- Lets the operator shift the focus of a laser cutting head by ±3 mm with the fingers, and read the setting in millimetres.
- Datum: the head's front face, on the dial's axis.
- Head: a 15 mm bore, 11 mm deep, that opens into the bore of the lens tube.
- Lens tube: slides vertically, at right angles to the dial's axis. A groove round it is 3.1 mm wide; its floor lies 13.75 mm behind the face.
- Keeper: an M3 screw enters the bore from the side, 6.6 mm behind the face. Its tip stops 6 mm from the axis.
- Mark: an upright line engraved on the head's front face, 11 to 14 mm above the dial's axis. The setting is read against it.
- The setting must hold while the head accelerates at 4.9 m/s².
- Clean, dry inside; workshop dust outside. 300 a year.

Turning a dial has to lift a tube, so I put a 3 mm pin 3 mm off the axis: a quarter turn either way gives exactly ±3 mm. The dial is turned in brass C360, which runs well in an aluminium bore and takes fine engraving.

The shaft is 14.95 mm in diameter and 10.5 long, so it ends 0.5 mm short of the tube's bore. The pressed pin stands out 3 mm and reaches into the groove, 0.25 mm short of its floor.

Two grooves do the holding. The first, 12.5 mm across its floor, squeezes a 1.5 mm O-ring to 1.25 mm; its friction keeps the setting and shuts out dust. Whether that friction is enough is to be tested. The ring stands 0.25 mm proud of the head's bore all round, and a sharp mouth can cut it. So I've asked the head's designer for a lead-in at the mouth, 1.2 mm long at 20°; the dial's head hides it, and the ring's groove begins 0.3 mm behind it. The second, 3.1 mm wide, takes the keeper's tip, so the dial turns but can't come out.

The 20 mm head carries seven ticks. Lift follows the sine of the angle, so they are spaced unevenly, one for each millimetre. They are all alike: alone they would tell how far the tube stands from its middle, but not which way. So a plus sign 2 mm high is engraved just below the right-hand end tick, as seen with the middle tick on top; that end stands for a lifted tube.

CAD program (FreeCAD, mm):

```python
"""Focus dial. An eccentric pin lifts the focus tube; a tick marks each millimetre.

z = 0 is the head's front face, and z (UP in the code) points out of it; the tube slides along y.
The dial is drawn at its middle setting.
"""

import math
import FreeCAD as App
import Part
from FreeCAD import Vector

UP = Vector(0, 0, 1)


def both(half, mid=0):
    return (mid - half, mid + half)


BEVEL = 0.5
DOWEL_PRESS = 0.02  # a pressed pin's hole is reamed this much under
TUBE_PLAY = 0.05
DIAL_SHAFT = 15
ECCENTRIC = 3
DIAL_D, DIAL_H, DIAL_L, PIN_D, TICK_DEEP = 20, 8, 10.5, 3, 0.2
PLUS_H, PLUS_AT = 2, Vector(7, -2, 0)  # below the end tick that stands for a lifted tube
DIAL_RING_AT, DIAL_KEEPER_AT = 2.5, 6.6  # depths under the front face
DIAL_GROOVES = [(DIAL_SHAFT - 2.5, both(1, -DIAL_RING_AT)), (DIAL_SHAFT - 4, both(1.55, -DIAL_KEEPER_AT))]  # floor and flanks


def turned(profile):
    """A profile (radius, z) revolved about z."""
    points = [Vector(r, 0, z) for r, z in profile]
    face = Part.Face(Part.makePolygon(points + points[:1]))
    return face.revolve(Vector(0, 0, 0), UP, 360)


def tick(start, end, angle):
    """A V groove's cutter on the dial's face, from radius start to end, turned from +y."""
    y = start - TICK_DEEP
    corners = [Vector(-TICK_DEEP, y, DIAL_H), Vector(TICK_DEEP, y, DIAL_H), Vector(0, y, DIAL_H - TICK_DEEP)]
    face = Part.Face(Part.makePolygon(corners + corners[:1]))
    return face.extrude(Vector(0, end - start + 2 * TICK_DEEP, 0)).rotated(Vector(0, 0, 0), UP, angle)


DIAL_TICKS = [tick(5.5, 8.5, math.degrees(math.asin(step / ECCENTRIC))) for step in range(-ECCENTRIC, ECCENTRIC + 1)]
DIAL_PLUS = [tick(TICK_DEEP - PLUS_H / 2, PLUS_H / 2 - TICK_DEEP, angle).translated(PLUS_AT) for angle in (0, 90)]

# The dial and its shaft, from the shaft's end up
shaft_r = (DIAL_SHAFT - TUBE_PLAY) / 2
profile = [(0, -DIAL_L), (shaft_r - BEVEL, -DIAL_L), (shaft_r, -DIAL_L + BEVEL)]
for floor, flanks in reversed(DIAL_GROOVES):
    profile += [(shaft_r, flanks[0]), (floor / 2, flanks[0]), (floor / 2, flanks[1]), (shaft_r, flanks[1])]
profile += [(shaft_r, 0), (DIAL_D / 2, 0), (DIAL_D / 2, DIAL_H - BEVEL), (DIAL_D / 2 - BEVEL, DIAL_H), (0, DIAL_H)]
dial = turned(profile)

pin_hole = Part.makeCylinder((PIN_D - DOWEL_PRESS) / 2, 5, Vector(ECCENTRIC, 0, -DIAL_L))
dial = dial.cut([pin_hole] + DIAL_TICKS + DIAL_PLUS)

result = dial
Part.show(result)
```
